- Two of these hold a row of eight battery cells together between two aluminium end plates.
- Datum: the row's middle, x along it, y across. The end plates' outer faces are at x = ±212.7 mm and their sides at y = ±87.95. Their outer upright corners have a 10 mm radius, and they are 134.7 mm high.
- Between the plates, insulating sheets cover the cells out to y = ±87.45.
- Ageing cells swell. The estimated push is 3 kN when new and 12 kN when old, shared by both bands.
- A press can squeeze the row during assembly, with access from above.
- The case walls are at x = ±218.8. A second row stands beside this one, 179 mm from middle to middle, and one row must lift out past the other.
- Dry air, 0 to 40 °C, for the battery's whole life.
- Quantity: 12,000 a year.

Little room is left beside the row: the two rows' end plates pass each other with 3.1 mm between them, and both rows' bands must share that. Tie rods or buckles don't fit, so the band is a flat closed loop. At 0.6 mm thick it leaves 1.9 mm between the rows.

Two loops 40 mm wide have four legs and 4 x 0.6 x 40 = 96 mm². The old stack's 12 kN then gives 125 MPa, below the roughly 210 MPa yield of soft 304, which also counts beside the weld.

There is no tensioner. The row is pressed, the loops are slipped on, and the row springs back into them. The inside is therefore the end plates' outline, 425.4 x 175.9 mm with 10 mm corners. Stainless steel needs no coating that this sliding would scrape off.

The strip is bent round four corners and laser-welded end to end. The seam lies in the middle of a short side, on a flat stretch with 5.5 mm to the case wall, not in the narrow gap between the rows.

The model, in CadQuery:

```python
"""Band."""

import cadquery as cq

CELLS = 8  # in each of two modules
CELL_T = 47.8
CELL_W = 173.9
PAD_GAP = 2
LINER_T = 0.5
BAND_PLAY = 0.5  # at each side, for the cells' width and stagger and the liners' glue
CELL_PITCH = CELL_T + PAD_GAP
STACK_L = CELLS * CELL_PITCH - PAD_GAP + 2 * LINER_T
STACK_W = CELL_W + 2 * (LINER_T + BAND_PLAY)
PLATE_T = 14
PLATE_R = 10
BAND_T = 0.6
BAND_W = 40
BAND_SEAM = 0.1

length = STACK_L + 2 * PLATE_T
inside = (
    cq.Workplane("XY")
    .rect(length, STACK_W)
    .extrude(BAND_W)
    .edges("|Z")
    .fillet(PLATE_R)
)
# the welded seam is drawn open
seam = (
    cq.Workplane("XY")
    .center(length / 2, 0)
    .rect(4 * BAND_T, BAND_SEAM)
    .extrude(BAND_W)
)
band = (
    cq.Workplane("XY")
    .rect(length + 2 * BAND_T, STACK_W + 2 * BAND_T)
    .extrude(BAND_W)
    .edges("|Z")
    .fillet(PLATE_R + BAND_T)
    .cut(inside)
    .cut(seam)
)

result = band
```
